- Dark window panel over two cameras at the leading end of a robot, set into a slot in the outer shell.
- Datum: middle of the slot's lower end, at the outer face. Heights run up, depths inward.
- Slot: 106 mm wide, corners of 9 mm radius, in a 4 mm wall. Each side closes in by about 2 mm per 90 mm of depth. A hood closes it off at 201 mm height.
- Wide-angle camera: lens 28 mm across, centred 127 mm up, tip 7 mm deep. It needs an open hole.
- Infrared depth camera: 80 x 20 mm front, centred 182 mm up and 13 mm deep, looking 25 degrees down. It must see through the panel, yet stay hidden.
- A plate at 160 mm height offers M4 fixing points 42 mm deep, at ±42 mm. They are covered later.
- No fastener may show; a dealer must be able to remove the panel.
- 2,000 a year.

The panel has to look black and still pass infrared, so it is moulded in polycarbonate with a dye that does both. The front is 3 mm thick and slightly crowned.

The depth camera looks 25 degrees down. I lean the top of the panel outward by 10 degrees, so the camera looks through it only 15 degrees off square. The wide-angle lens gets a hole that flares outward, from about 30 mm at the inner face, to keep its edge out of the picture.

Two tabs, 12 mm wide, run inward to the plate and are screwed there, out of sight. Their slots open at the tip. The lower end is held by a barb on each side, 7 mm wide and 0.7 mm proud. A slit frees a 42 mm strip of the side wall behind each barb as a spring. The strip is about 2 mm thick, so snapping in strains it by 12 x 2 x 0.7/42² = 1%. The barbs' 45 degree backs let go again under a pull.

The barbs keep the lower end from coming out, but neither they nor the slot would stop it from being pushed in: through the 4 mm wall each side of the slot closes in by only 4 x 2/90 = 0.09 mm, less than the 0.2 mm of play there, so the taper never bites, and the tabs, far above, bend under a hand's push. So the panel has a lip, 1.5 mm thick, that reaches 2 mm over the shell's outer face along the lower end and 60 mm up each side, and meets it after about 0.1 mm. A rim on the panel's front, 2 mm wide, carries the lip.

The part in build123d (millimetres):

```python
"""Camera tongue. Black to the eye and clear to the depth camera's infrared. z runs up and y outward; the brief's datum lies at y = 220, z = 573."""

import math
from build123d import *

def both(*spots):
    """Each spot and its twin on the other side, the left one first."""
    return [(side * x, y) for x, y in spots for side in (-1, 1)]


WALL = 3
SEAM = 0.3
DRAFT = 1
HOOK_W = 7
BARB = 0.7
CATCH_L = 42
CATCH_LEAN = 2.7
TRIM_GAP = 0.2
HOOD = ((774, 51, 221), (782, 50, 220), (785, 48, 218), (786, 44, 214))  # height, half width, tip
TONGUE_HALF, TONGUE_LOW = 53, 573
TONGUE = ((TONGUE_LOW - 2, 220, 207), (735, 212, 196), (HOOD[0][0] - SEAM, 219, 190))  # height, face, back
LENS_Z, LENS_D = 700, 30
TONGUE_CATCH = (52.9, 211.5, 605)
LIP = (1.5, 2)  # thickness, reach over the shell
LIP_FACE = ((568, 219.95, 3.5), (633, 217.15, 3.9))  # 0.1 off the shell's outer face: height, y in the middle, fall at 60 to either side
TOP_Z = 733
CLEAR = {3: 3.4, 4: 4.5, 5: 5.5, 6: 6.6}  # ISO 273 medium
TONGUE_SCREWS = both((42, 178))
UP = (Align.CENTER, Align.CENTER, Align.MIN)
LEAN = math.tan(math.radians(DRAFT))


def funnel(rows, radius, inset=0, top=800):
    """A U-shaped opening that runs along y and is open above."""
    wires = []
    for y, low, high, sill in rows:
        face = Face(Wire.make_polygon([(inset - low, y, sill + inset), (low - inset, y, sill + inset), (high - inset, y, top), (inset - high, y, top)]))
        wires.append(face.fillet_2d(radius - inset, face.vertices().sort_by(Axis.Z)[:2]).outer_wire())
    return Solid.make_loft(wires, ruled=True)


def tongue_slot(inset=0, lean=1):
    """Narrows inward; the tongue's hollow leans the other way."""
    return funnel([(y, TONGUE_HALF + more * lean, TONGUE_HALF + more * lean, TONGUE_LOW - more * lean) for y, more in ((150, -1.5), (240, 0.5))], 9, inset)


def tongue_body(inset=0):
    """The tongue's crowned face and all behind it; the top leans out, so that the depth camera looks down."""
    wires, half, crown = [], TONGUE_HALF + 4, 2.6
    for k, (z, face, back) in enumerate(TONGUE):
        z, face, back = z + inset * (k - 1), face - inset, back - 2 * inset
        arc = Edge.make_three_point_arc((-half, face - crown, z), (0, face, z + crown * LEAN), (half, face - crown, z))
        low = z - (face - crown - back) * LEAN
        wires.append(Wire([arc, *Wire.make_polygon([arc @ 1, (half, back, low), (-half, back, low), arc @ 0], close=False).edges()]))
    return Solid.make_loft(wires, ruled=True)


def lip_layer(low, high):
    """All between two distances from the lip's underside, which follows the shell; the upper end has draft."""
    wires = []
    for z, middle, fall in LIP_FACE:
        rims = []
        for out, way in ((low, 1), (high, -1)):
            spots = [(x, out - fall * abs(x / 60) ** 2.8) for x in range(-60, 61, 20)[::way]]
            rims.append(Edge.make_spline([Vector(x, middle + y, z - y * LEAN) for x, y in spots]))
        under, over = rims
        wires.append(Wire([under, Edge.make_line(under @ 1, over @ 0), over, Edge.make_line(over @ 1, under @ 0)]))
    return Solid.make_loft(wires, ruled=True)


def catch_frames(catch):
    """Frames on both edges of a cut-out: x points into the shell's wall, y outward, z up along the wall."""
    _, y, z = catch
    return [(side, Location((side * catch[0], y, z), (CATCH_LEAN, 0, 0))) for side in (-1, 1)]


def catch_prisms(catch, length, *section):
    return [place * Solid.extrude(Face(Wire.make_polygon([(side * x, y, -length / 2) for x, y in section])), (0, 0, length)) for side, place in catch_frames(catch)]


def catch_slits(catch):
    """Each slit frees a strip of the side wall as a spring."""
    return catch_prisms(catch, CATCH_L, (-3.5, 0.2), (3, 0.2), (3, 1.3), (-3.5, 1.3))


def catch_barbs(catch):
    """A gentle lead-in, and a 45 degree back that lets go under a finger's pull."""
    return catch_prisms(catch, HOOK_W, (-1, -4), (-0.4, -4), (BARB, -1.2), (BARB, -0.8), (-0.4, 0.3), (-1, 0.3))


def screw_tabs(spots, half, length, seat=TOP_Z, way=1, thick=WALL, slotted=True):
    """Drafted feet that lie on a plate and run the length along y from their screws; each has a slot that opens at its tip, or a hole."""
    out = -math.copysign(6, length)
    with BuildPart() as tabs:
        for x, y in spots:
            ends = []
            for along in (length, out):
                more = along * math.copysign(0.01, length)
                w, low, high = half + more, seat - way * (more - 0.08), seat + way * (thick + more)
                ends.append(Wire.make_polygon([(x + u, y + along, z) for u, z in ((-w, low), (w, low), (w, high), (-w, high))]))
            add(Solid.make_loft(ends, ruled=True))
        with BuildSketch(Plane.XY.offset(seat)):
            if slotted:
                with Locations(*[(x, y + out) for x, y in spots]):
                    SlotCenterToCenter(13, CLEAR[4], rotation=90)
            else:
                with Locations(*spots):
                    Circle(CLEAR[4] / 2)
        extrude(amount=WALL + 1, both=True, mode=Mode.SUBTRACT)
    return tabs.part


with BuildPart() as tongue:
    add(tongue_body())
    add(lip_layer(-1, LIP[0]) - tongue_slot(TRIM_GAP + 2))  # the lip, and the rim that carries it
    with BuildPart(mode=Mode.INTERSECT):  # the slot, and the lip's room in front of the shell
        add(tongue_slot(TRIM_GAP))
        add(Pos(0, 0, -0.3) * lip_layer(0, 2 * LIP[0]) & tongue_slot(-LIP[1], -1))
    add(tongue_body(WALL) & tongue_slot(2.6, -1), mode=Mode.SUBTRACT)
    add(screw_tabs(TONGUE_SCREWS, 6, 31))
    add(catch_barbs(TONGUE_CATCH))
    add(catch_slits(TONGUE_CATCH), mode=Mode.SUBTRACT)
    with Locations(Plane((0, 208, LENS_Z), z_dir=(0, 1, 0))):
        Cone(LENS_D / 2 - 2, LENS_D / 2 + 6, 10, align=UP, mode=Mode.SUBTRACT)

result = tongue.part
```
